Cables and a hose rise through a fixed vertical tube in the middle of a robot's turret, which turns 180 degrees each way round it. A part on the turret must shut the top of the tube against dust and keep the lines off its rim. Heights are from the turret's seat face: the tube, 90 mm outside and 80 inside, ends at 14 mm. A shaft seal of 110 mm outside diameter lies flush below the seat. Four M6 taps lie on a 124 mm circle, at 0, 90, 180 and 270 degrees, in a recess of 138 mm. A bought cable seal, 80 mm across and 30 long, grips the lines. A motor flange comes within 67 mm of the axis at 45 degrees, with its underside at 8 mm. We build 300 robots a year.

It carries only the drag of the cables, so it is turned from 6061-T6.

The flange is 136 mm across and 6 mm thick, which lets it pass under the motor at 8 mm. It also covers the shaft seal's outer ring. Above it the body narrows to 104 mm, 15 mm clear of the motor.

Inside there are three steps. A 94 mm bore, 18 mm high, leaves 2 mm round the tube and 4 mm above its end, so nothing rubs as the turret turns. A lip of 74 mm bore follows, smaller than the tube's 80, so it stands in front of the rim and guards the lines. The cable seal rests on that lip in an 80 mm bore, from 22 to 52 mm, and is pressed in.

CAD program (FreeCAD, mm):

```python
"""Tube cap."""

import math
import FreeCAD as App
import Part
from FreeCAD import Vector

CLEARANCE = {3: 3.4, 4: 4.5, 5: 5.5, 6: 6.6, 8: 9, 10: 11, 12: 13.5, 16: 17.5, 20: 22}


def polar(radius, angle, about=(0, 0)):
    return about[0] + radius * math.cos(math.radians(angle)), about[1] + radius * math.sin(math.radians(angle))


LEAD_IN = 0.8
TUBE_CAP_D = 136
TUBE_CAP_SCREWS = [polar(62, angle) for angle in range(0, 360, 90)]
CABLE_SEAL, CABLE_SEAL_AT = (80, 30), 22  # it turns with the turret, shuts the tube, and grips the lines clear of its rim
TUBE_CAP_OUTSIDE = [(TUBE_CAP_D, 6), (104, CABLE_SEAL_AT + CABLE_SEAL[1])]
TUBE_CAP_BORE = [(94, 18), (74, CABLE_SEAL_AT), (CABLE_SEAL[0], CABLE_SEAL_AT + CABLE_SEAL[1])]


def contour(steps, way):
    """Points (radius, z) along stepped diameters, with a lead-in on every outer corner. way: 1 outside, -1 in a bore."""
    points, z0 = [], 0
    for k, (d, z1) in enumerate(steps):
        for z, inward, other in ((z0, 1, k - 1), (z1, -1, k + 1)):
            rise = way * (d - steps[other][0]) / 2 if 0 <= other < len(steps) else LEAD_IN
            corner = [(d / 2 - way * LEAD_IN, z), (d / 2, z + inward * LEAD_IN)] if rise >= LEAD_IN else [(d / 2, z)]
            points += corner[::inward]
        z0 = z1
    return points


half = contour(TUBE_CAP_OUTSIDE, 1) + contour(TUBE_CAP_BORE, -1)[::-1]
profile = Part.makePolygon([Vector(r, 0, z) for r, z in half + half[:1]])
part = Part.Face(profile).revolve(Vector(0, 0, 0), Vector(0, 0, 1), 360)

holes = [Part.makeCylinder(CLEARANCE[6] / 2, TUBE_CAP_OUTSIDE[0][1], Vector(x, y, 0)) for x, y in TUBE_CAP_SCREWS]
result = part.cut(holes)
Part.show(result)
```
